Two parallel bars form the top of a gripper frame that lifts bins; please design the bar. They lie level, 210 mm apart between centres.

Each bar fits between two uprights of 60 mm square steel tube, whose facing sides are 1680 mm apart. A plate 240 mm long sits across both bars at mid-length and hangs the gripper on the robot. The bar's top must be level with the uprights' tops, and cross ties 60 mm high meet its side.

Frame, fingers and bin weigh 1700 N, and hang from the bars' ends. When the robot stops hard along its rail, 1000 Nm tries to roll the frame about its long axis, through the same plate. Wash water drips on everything. 160 a year.

Load enters at the middle plate and leaves at the ends, so I take each half as a cantilever, 720 mm long from plate to upright.

A hard stop loads one bar up and the other down with 1000 / 0.21 = 4.8 kN, or 2.4 kN at each end. The weight adds 425 N. A 60 × 60 × 4 mm hollow section in S355 has a modulus of 14.9 × 10³ mm³, so the stress is (2380 + 425) × 720 / 14 900 = 136 MPa, with no help counted from the rest of the frame. With 2 mm walls it would be 241 MPa, which leaves little beside welds.

The section matches the height of uprights and ties, so all faces lie flush for welding. The bar is simply sawn square to 1680 mm. It has no holes, and the uprights' walls close its ends against water.

The model, in OpenSCAD:

```openscad
// Top bar, drawn standing on one end: z runs along its length.

$fn = 96;

frame_length = 1800;
frame_tube_width = 60;

// Top tube
width = 60;
height = 60;
wall = 4;
corner = 6;

length = frame_length - 2 * frame_tube_width;

module rounded_rectangle(size, r) {
    offset(r = r)
        square([size[0] - 2 * r, size[1] - 2 * r], center = true);
}

linear_extrude(height = length)
    difference() {
        rounded_rectangle([width, height], corner);
        rounded_rectangle([width - 2 * wall, height - 2 * wall], corner - wall);
    }
```
